A drone's vision computer gives off 8 W in a closed, dry deck, and this part must carry that heat into a wet air duct below without letting water up. The deck's floor is 2 mm thick with a window 50.4 mm long and 26 mm wide; measured from the floor's top, the computer's flat underside is 3 mm up, with a 0.5 mm thermal pad beneath it, and ribs 2.2 mm high and 32 mm long stand at the window's two ends. Under the floor the duct is 30 mm wide and 30 mm deep, and a 30 mm fan moves air along the window's length; we need 20,000 a year.

Heat has to pass straight down and air flows one way, so a constant section works. The part is sawn from 6063 aluminium profile, with no further machining.

The base is 2.5 mm thick, which fills the 3 mm under the computer less the pad. It is 32 mm wide and laps the floor by 3 mm along each side of the window, enough for a glued, watertight joint. At 50 mm long it leaves 0.2 mm for glue at each end rib.

Five fins, 18 mm long, hang through the window at 6 mm pitch. They taper from 1.6 mm to 1.2 mm, leaving air gaps of at least 4.4 mm. The floor hides 2 mm of each, so the sides in the air total 5 x 2 x 16 x 50 = 8,000 mm². At an assumed 30 W/m²K, 8 W would warm them about 33 K above the air; this has to be tested.

The model, in OpenSCAD:

```openscad
// Heat sink. An extruded comb whose fins hang in the duct

$fn = 96;

SINK_T = 2.5;
SINK = concat(
    [[-16, SINK_T], [-16, 0]],
    [for (y = [-12:6:12], c = [[-0.8, 0], [-0.6, -18], [0.6, -18], [0.8, 0]]) [y + c[0], c[1]]],
    [[16, 0], [16, SINK_T]]
);
SINK_L = 50;

rotate([90, 0, 90])
    linear_extrude(height = SINK_L, center = true)
        polygon(SINK);
```
